We need 1,000 shafts a year for the last stage of a robot's wrist, where a mitre gear drives the reducer behind the tool. Take the mitre gears' apex as zero. The gear, of 15 mm bore with a 5 mm keyway, occupies 24 to 50 mm. Two 6004 bearings (20 x 42 x 12) sit in a carrier at 50 to 62 and 92 to 104 mm; bearings, carrier and gear are all put on from the gear's end. The reducer's input has an internal spline of module 1 with 18 teeth, its mouth at 118 mm and its floor at 146 mm. The reducer is pushed on last, blind. Peak torque is 27 N m at 3,000 rpm, in gear oil.

Since everything slides on from one end, the diameters only rise toward the other: 15 mm for the gear, 20 for both bearings, then a 25 mm collar from 104 to 108 mm that the outer bearing meets. The step at 50 mm lines up with the inner bearing's face, so the gear's hub stops against both.

Beyond the collar the spline is hobbed on the shaft itself, from 123 to 145 mm, which leaves 1 mm before the socket's floor. A 2 mm cone at its tip finds the socket when the reducer is pushed on blind.

The hob needs a run-out, so there is a groove of 15.4 mm diameter from 112 to 123 mm. The gear's 15 mm seat is weaker still: 16 x 27,000/(π x 15³) = 41 MPa in torsion, and about twice that, 80 MPa, on the 12 mm circle that its keyway leaves. The gear also bends its seat. Its teeth (module 2.5, 25 teeth, 12 mm face) mesh on average 27 mm from the axis and from the apex, so they push with 27,000/27 = 1,000 N, 23 mm out from the step at 50 mm. That bends the full seat by 32 x 23,000/(π x 15³) = 69 MPa at the step. The keyway ends at 45 mm, 18 mm from the force, and there the 12 mm circle is bent by 32 x 18,000/(π x 12³) = 106 MPa. Bending and torsion on that circle make √(106² + 3 x 80²) = 174 MPa together, while tempered 42CrMo4 yields at about 750 MPa. The bending also reverses at each turn, and the sharp step and the tight hub can raise its 69 MPa about threefold, to some 210 MPa. The steel bears about 450 MPa of such bending without end, so the seat lasts even at peak torque. The shaft is turned from both ends and its seats are ground.

CAD program (FreeCAD, mm):

```python
"""Pinion shaft."""

import math
import FreeCAD as App
import Part
from FreeCAD import Vector

KEYS = {15: (5, 5, 3)}  # width, height, depth in the shaft: DIN 6885
KEY_L = 16
HAND_GEAR_SPIGOT = 30
CARRIER_X = (78, 104, 110)
A6_SEAT_X = 148


def polar(r, angle, z=0):
    return Vector(r * math.cos(math.radians(angle)), r * math.sin(math.radians(angle)), z)


def spun(profile):
    """Revolves corners (diameter, level) about z."""
    corners = [Vector(d / 2, 0, z) for d, z in profile]
    half = Part.Face(Part.makePolygon(corners + corners[:1]))
    return half.revolve(Vector(0, 0, 0), Vector(0, 0, 1), 360)


def keyseat(d, z, length=KEY_L):
    """The cutter for a keyseat on the +x side of a shaft along z."""
    width, _, depth = KEYS[d]
    x, r = d / 2 - depth, width / 2
    low, high = z - length / 2 + r, z + length / 2 - r
    outline = Part.Wire([
        Part.Arc(Vector(x, -r, low), Vector(x, 0, low - r), Vector(x, r, low)).toShape(),
        Part.makeLine(Vector(x, r, low), Vector(x, r, high)),
        Part.Arc(Vector(x, r, high), Vector(x, 0, high + r), Vector(x, -r, high)).toShape(),
        Part.makeLine(Vector(x, -r, high), Vector(x, -r, low)),
    ])
    return Part.Face(outline).extrude(Vector(d - x, 0, 0))


def tooth_flank(module, teeth, backlash):
    """An involute flank of 20 degrees from root to tip, as (radius, half the tooth's angle in degrees)."""
    pitch_r = module * teeth / 2
    base_r, root_r, tip_r = pitch_r * math.cos(math.radians(20)), pitch_r - 1.25 * module, pitch_r + module
    unrolled = lambda r: math.tan(math.acos(min(base_r / r, 1))) - math.acos(min(base_r / r, 1))
    radii = [root_r + (tip_r - root_r) * k / 2 for k in range(3)]
    return [(r, math.degrees((math.pi * module / 2 - backlash) / (2 * pitch_r) + unrolled(pitch_r) - unrolled(r))) for r in radii]


def toothed(module, teeth, backlash, grown=0, z=0):
    """The outline of a gear or spline, each flank an arc through its root, middle and tip."""
    flank, edges = tooth_flank(module, teeth, backlash), []
    for k in range(teeth):
        rising, falling, following = ([polar(r + grown, side * a + 360 * n / teeth, z) for r, a in flank] for side, n in ((-1, k), (1, k), (-1, k + 1)))
        edges += [
            Part.Arc(*rising).toShape(),
            Part.makeLine(rising[2], falling[2]),
            Part.Arc(*falling[::-1]).toShape(),
            Part.makeLine(falling[0], following[0]),
        ]
    return Part.Face(Part.Wire(edges))


SPLINE_PLAY = 0.05
MITRE_FRONT = 24
MITRE_BACK = 50
MITRE_KEY = (MITRE_FRONT + MITRE_BACK) / 2
SOCKET_DEPTH = 28
RUN_OUT = 11
CHAMFER = 0.5

A6_SOCKET_X = A6_SEAT_X - HAND_GEAR_SPIGOT + SOCKET_DEPTH
MODULE, TEETH = 1, 18
TEETH_START, TEETH_END = A6_SOCKET_X - SOCKET_DEPTH + 5, A6_SOCKET_X - 1

# A spline with short teeth: tips and relief of the shaft
TIP_D = round(MODULE * TEETH + 2 * MODULE - 0.6, 2)
RELIEF_D = round(MODULE * TEETH - 2.5 * MODULE - 0.1, 1)

shaft = spun([
    (0, MITRE_FRONT),
    (15 - 2 * CHAMFER, MITRE_FRONT),
    (15, MITRE_FRONT + CHAMFER),
    (15, MITRE_BACK),
    (20 - 2 * CHAMFER, MITRE_BACK),
    (20, MITRE_BACK + CHAMFER),
    (20, CARRIER_X[1]),
    (25 - 2 * CHAMFER, CARRIER_X[1]),
    (25, CARRIER_X[1] + CHAMFER),
    (25, CARRIER_X[1] + 4),
    (TIP_D, CARRIER_X[1] + 7),
    # the groove in which the hob runs out
    (TIP_D, TEETH_START - RUN_OUT),
    (RELIEF_D, TEETH_START - RUN_OUT),
    (RELIEF_D, TEETH_START),
    (TIP_D, TEETH_START),
    (TIP_D, TEETH_END - 2),
    (RELIEF_D, TEETH_END),
    (0, TEETH_END),
])
# Turn the seam into a tooth gap, so that it splits no tooth
shaft.rotate(Vector(0, 0, 0), Vector(0, 0, 1), 180 / TEETH)

# Hobbed about z, with a tooth on the +x side
length = TEETH_END - TEETH_START
spline = toothed(MODULE, TEETH, SPLINE_PLAY, 0.02, TEETH_START).extrude(Vector(0, 0, length))
gaps = Part.makeCylinder(MODULE * (TEETH / 2 + 2), length, Vector(0, 0, TEETH_START)).cut(spline)

result = shaft.cut(keyseat(15, MITRE_KEY)).cut(gaps)
Part.show(result)
```
